- Job: anchor a plastic catheter, 1.1 outside and 0.85 bore, inside a polypropylene hub without glue. Datum: the bushing's front end; distances run rearward.
- Hub seat round the catheter: 1.23 at 0, 1.31 at 2.0 mm. The catheter's stretched wall, about 0.10, lies between.
- Hub bore from 3.25 to 5.0 mm: 2.74. A bead, 2.61 across, stands behind 5.0 mm.
- A needle with a crimp 0.84 wide passes through. During assembly its point comes from behind and must find the catheter.
- Catheter pull 5 N, forward. Infusion fluid and blood flow through.
- Quantity: 20 million a year.

The wall must be thin, since needle and crimp pass inside a stem that itself fits inside the catheter. That points to a drawn eyelet in stainless 304, about 0.1 thick.

The stem tapers from 1.1 to 1.2 over 2 mm. It spreads the catheter against the hub's seat, and its 0.9 bore at the front clears the crimp by 0.06.

Behind it a cone opens over 1.4 mm to a 2.8 rim. The rim is 0.06 tight in the hub and its end sits against the bead at 5.0 mm. Inside, the same cone is the funnel that leads the needle's point into the tube.

Deep drawing at this volume is cheap per piece, but it needs radii: 0.4 at both ends of the cone. The stem's leading edge is rounded so that it does not cut the plastic.

The model, in build123d:

```python
"""Bushing. A drawn eyelet, along Z from the end of its stem."""

from build123d import *

BUSH_L = 5.0
BUSH_STEM = 2.0
BUSH_CONE = 1.4
BUSH_D = (1.1, 1.2)
BUSH_RIM = 2.8
BUSH_T = 0.1
BUSH_R = 0.4


def corners(sketch, *points):
    """The corners of a sketch that lie nearest to these points."""
    return [sketch.vertices().sort_by_distance(point)[0] for point in points]


def funnel(grow, length):
    """The bushing's outside as (along, radius), from the tip of its tapered stem to length up the funnel, grown by grow."""
    tip, root = (d / 2 + grow for d in BUSH_D)
    return [(0, tip), (BUSH_STEM, root), (BUSH_STEM + length, root + (BUSH_RIM - BUSH_D[1]) / 2 * length / BUSH_CONE)]


outer, inner = ([(r, z) for z, r in funnel(grow, BUSH_CONE)] for grow in (0, -BUSH_T))
with BuildPart() as bushing:
    with BuildSketch(Plane.XZ) as wall:
        Polygon(*outer, (BUSH_RIM / 2, BUSH_L), (BUSH_RIM / 2 - BUSH_T, BUSH_L), *inner[::-1], align=None)
        fillet(corners(wall, *outer[1:], *inner[1:]), BUSH_R)
        fillet(corners(wall, outer[0]), BUSH_T / 2)
    revolve(axis=Axis.Z)

result = bushing.part
```
